There is an empty bay at the front of our underwater vehicle's deck, and we want lift from it: 1.2 kg net or more, down to 200 m in fresh water.

Take the M8 stud in the deck as datum. It stands 95 mm above the deck, on the centreline. A cap with a 36 mm head screws onto it from above and clamps the float; its boss is 14 mm across and 16 mm long. To each side, a long float's wall is 135 mm away. Behind, the noses of two housings end 40 mm from the stud. In front, two upright plates begin at 39 mm. The deck is plastic and shrinks in cold water.

We build ten vehicles a year.

The bay is 79 mm long and 270 mm wide, so the lift must come from filling it. I make the block 74 x 266 x 100 mm. That is 1.94 litres after the hole and chamfers, and in foam of 300 kg/m³, rated for 300 m, it lifts 1.94 x 0.7 = 1.36 kg.

The side gaps are 2 mm each, for the coat and for the deck's shrinkage. The block is centred on the stud, which leaves 3 mm to the housings and 2 mm to the plates.

The height follows from the cap. With the float's top at 100 mm, the cap's boss reaches down to 84 mm and overlaps the stud by 11 mm, enough for an M8 thread. One 15 mm hole right through passes both stud and boss.

The foam is routed from block and painted. Upright corners have a 7 mm radius and the top edges a 5 mm chamfer, so that they do not chip when the float is lifted out.

CAD program (FreeCAD, mm):

```python
"""Bow float. The origin lies on the deck's top, 237 mm behind the stud; x points forward and z up."""

import FreeCAD as App
import Part
from FreeCAD import Vector

INSIDE = 285
FLOAT_W = 150
FLOAT_H = 100
FLOAT_EDGE = 5
BAY = INSIDE - FLOAT_W
BOW_ROD = (237, 0)
ROD_HOLE = 15
FLOAT_GAP = 2  # room on each side of the float for its coat, and for the deck to shrink in cold water
BOW_FLOAT = (200, 274, FLOAT_GAP - BAY, BAY - FLOAT_GAP)


def foam_block(x0, x1, y0, y1, height):
    block = Part.makeBox(x1 - x0, y1 - y0, height, Vector(x0, y0, 0))
    upright = [e for e in block.Edges if abs(e.CenterOfMass.z - height / 2) < 0.01]
    block = block.makeFillet(FLOAT_EDGE + 2, upright)
    top = [e for e in block.Edges if e.CenterOfMass.z > height - 0.01]
    return block.makeChamfer(FLOAT_EDGE, top)


block = foam_block(*BOW_FLOAT, FLOAT_H)
block = block.cut(Part.makeCylinder(ROD_HOLE / 2, FLOAT_H, Vector(*BOW_ROD, 0)))

result = block
Part.show(result)
```
